A home robot waves two flippers through 45 degrees. Each turns on a shaft across its hollow root, which has an inside radius of 42 mm.

Positions along the axis, from the root's centre:
- Two ball bearings, 8 mm bore, with outer faces at −13.1 and +9.1. The shaft must slide in from the minus side.
- A gear hub from +9.1 to +26, to be kept on. It drives through a slipping ring that needs a plain 8 mm seat.
- A bought angle sensor, its rotor from −25 to −18, made for an 8 mm shaft with flats 6 mm apart.
- The flipper's plastic halves grip the shaft at −33.5 and +33.5, with bosses above and below and a 2.9 mm screw through each place.

The ring slips at 1 N m, which is the most the shaft sees. No play may be felt at the flipper. Yearly need: 300.

Everything sits on one axis, so this is a turned part. I choose 303 stainless: it cuts freely and needs no plating, which would upset the fits.

- The body is 7.97 mm, a slip fit in the bearings, and 78 mm long, so 3 mm stay free at each end. The fit's 0.03 mm of play would be felt at the flipper, so retaining compound fills it in both bearings.
- An 11 mm collar bears on the first bearing at −13.1. A groove at +26 takes a clip behind the gear. Between them, bearings and gear can't wander.
- Both ends have flats 6 mm apart, so the halves can't turn on them. Those at the sensor's end are 21 mm long and serve it too; the others are 10.5.
- A 3 mm cross hole lets each screw pass. That is the weakest section: two ligaments of about 2.1 x 6 mm. If one end took the whole 1 N m, they would see 1,000 / (2 × 0.26 × 6 × 2.1²) = about 73 MPa, which the steel bears.

The model, in build123d:

```python
"""Flipper shaft. Along z. It slides into both bearings, between its collar and a clip. The flipper's halves clamp the flats at its ends, with a screw through each;
the longer pair also turns the potentiometer"""

from build123d import *

CLAMPS_AT = [(-33.5, 0), (33.5, 0)]
SHAFT_D, SHAFT_HALF, SHAFT_FLATS, SHAFT_END, COLLAR_D, COLLAR_L = 8, 39, 6, 10.5, 11, 4
BEARING_FLANGE = (18, 1.1)
BLOCK_X = (-12, 8)
GEAR_X = (20, 26)
GEAR_GROOVE = (7, 0.94)
POT_X = (-25, -18)
LOW = (Align.CENTER, Align.CENTER, Align.MIN)
HIGH = (Align.CENTER, Align.CENTER, Align.MAX)
SIDES = (-1, 1)  # minus and plus: the shaft's ends, and the two flats at each
COLLAR_AT = BLOCK_X[0] - BEARING_FLANGE[1]
SHAFT_SLIP, GROOVE_AT = SHAFT_D - 0.03, GEAR_X[1] + 0.05
FLAT_LENGTHS = (SHAFT_HALF + POT_X[1], SHAFT_END)

with BuildPart() as shaft:
    Cylinder(SHAFT_SLIP / 2, 2 * SHAFT_HALF)
    chamfer(shaft.edges().filter_by(GeomType.CIRCLE), 0.5)
    with Locations((0, 0, COLLAR_AT)):
        Cylinder(COLLAR_D / 2, COLLAR_L, align=HIGH)
    with Locations((0, 0, GROOVE_AT)):
        Cylinder(SHAFT_D, GEAR_GROOVE[1], align=LOW, mode=Mode.SUBTRACT)
        Cylinder(GEAR_GROOVE[0] / 2, GEAR_GROOVE[1], align=LOW)
    for end, length in zip(SIDES, FLAT_LENGTHS):
        with Locations(*[(0, side * (SHAFT_FLATS + SHAFT_D) / 2, end * SHAFT_HALF) for side in SIDES]):
            Box(2 * SHAFT_D, SHAFT_D, 2 * length, mode=Mode.SUBTRACT)
    with Locations(*[Plane((0, 0, x), z_dir=(0, 1, 0)) for x, y in CLAMPS_AT]):
        Hole(1.5, SHAFT_D)

result = shaft.part
```
